A desktop robot arm stands on a narrow base of two plates and can tip sideways when it reaches out. This foot widens its stance at the front left corner, seen from behind; 150 are needed a year.

- Datum: the axis of the M4 corner bolt, and the table as height 0.
- The plates are 4 mm thick, at heights 0 to 4 and 24 to 28 mm. Their square corner lies 8 mm from the bolt in both directions and is rounded to a radius of 1.5 mm.
- The foot is held by this one bolt. It may swing about 4° either way, but no further.
- Its tip must touch the table at least 90 mm out from the plates' long side and at least 20 mm ahead of their front edge. It may not reach more than 120 mm out or 50 mm ahead.
- At worst the arm's whole weight, 45 N, rests on the tip.
- Indoor classroom use.

The foot is a tapered leg, 20 mm in radius round the bolt and 5 mm at the tip. The tip's centre is 114 mm away and splayed 19° forward, which keeps the reach inside its limits at both ends of the swing.

The root is 20 mm high and fills the gap between the plates. Above it, a notch wraps the upper plate's corner with 0.3 mm of play and is widened for 4° of swing each way, so one bolt is enough. Below it, the underside is cut up by 4 mm within 25 mm of the bolt. That clears the lower plate, and the leg beyond still reaches the table.

Where the leg leaves the plates, 45 N at about 103 mm bends a section some 37 × 20 mm: 4,600/2,470 = 1.9 MPa if solid. PETG printed upright with sparse filling will do, since the bending then runs along the layers. The relief needs supports.

The part in CadQuery (millimetres):

```python
"""Near foot."""

import math
import cadquery as cq

PLAY = 0.3  # between the notch and the plate's corner
CLEAR = {2: 2.4, 2.5: 2.9, 3: 3.4, 4: 4.5}
BASE_PLATE = 4
BASE_GAP = 20
DECK_UNDER = BASE_PLATE + BASE_GAP
DECK = DECK_UNDER + BASE_PLATE
CORNER_INSET = 8
FOOT_LENGTH, FOOT_SPLAY, FOOT_ROOT, FOOT_TIP, FOOT_RELIEF = 114, 19, 20, 5, 25
FOOT_SWING = 4  # degrees that the foot swings either way on its bolt; it is drawn in the middle of that

tip = (-FOOT_LENGTH * math.sin(math.radians(FOOT_SPLAY)), -FOOT_LENGTH * math.cos(math.radians(FOOT_SPLAY)))
corner = -CORNER_INSET - PLAY

# The leg's two sides touch the root and tip circles from outside; x runs from root to tip.
lean = math.asin((FOOT_ROOT - FOOT_TIP) / FOOT_LENGTH)
along, across = math.sin(lean), math.cos(lean)
leg = (
    cq.Workplane(cq.Plane(origin=(0, 0, 0), xDir=(*tip, 0), normal=(0, 0, 1)))
    .moveTo(FOOT_ROOT * along, -FOOT_ROOT * across)
    .lineTo(FOOT_LENGTH + FOOT_TIP * along, -FOOT_TIP * across)
    .threePointArc((FOOT_LENGTH + FOOT_TIP, 0), (FOOT_LENGTH + FOOT_TIP * along, FOOT_TIP * across))
    .lineTo(FOOT_ROOT * along, FOOT_ROOT * across)
    .threePointArc((-FOOT_ROOT, 0), (FOOT_ROOT * along, -FOOT_ROOT * across))
    .close()
    .extrude(DECK)
    .faces(">Z")
    .edges()
    .chamfer(0.8)
)

# Notch for the upper plate's corner, over the whole swing
for swing in (-FOOT_SWING, FOOT_SWING):
    notch = (
        cq.Workplane("XY")
        .box(2 * FOOT_ROOT, 2 * FOOT_ROOT, BASE_PLATE, centered=False)
        .translate((corner, corner, DECK_UNDER))
        .rotate((0, 0, 0), (0, 0, 1), swing)
    )
    leg = leg.cut(notch)

# Relief round the lower plate, bolt hole and the tip's blind hole
leg = leg.cut(cq.Workplane("XY").circle(FOOT_RELIEF).extrude(BASE_PLATE))
leg = leg.cut(cq.Workplane("XY").circle(CLEAR[4] / 2).extrude(DECK))
leg = leg.cut(cq.Workplane("XY", origin=(*tip, DECK - 1)).circle(4 / 2).extrude(1))

result = leg
```
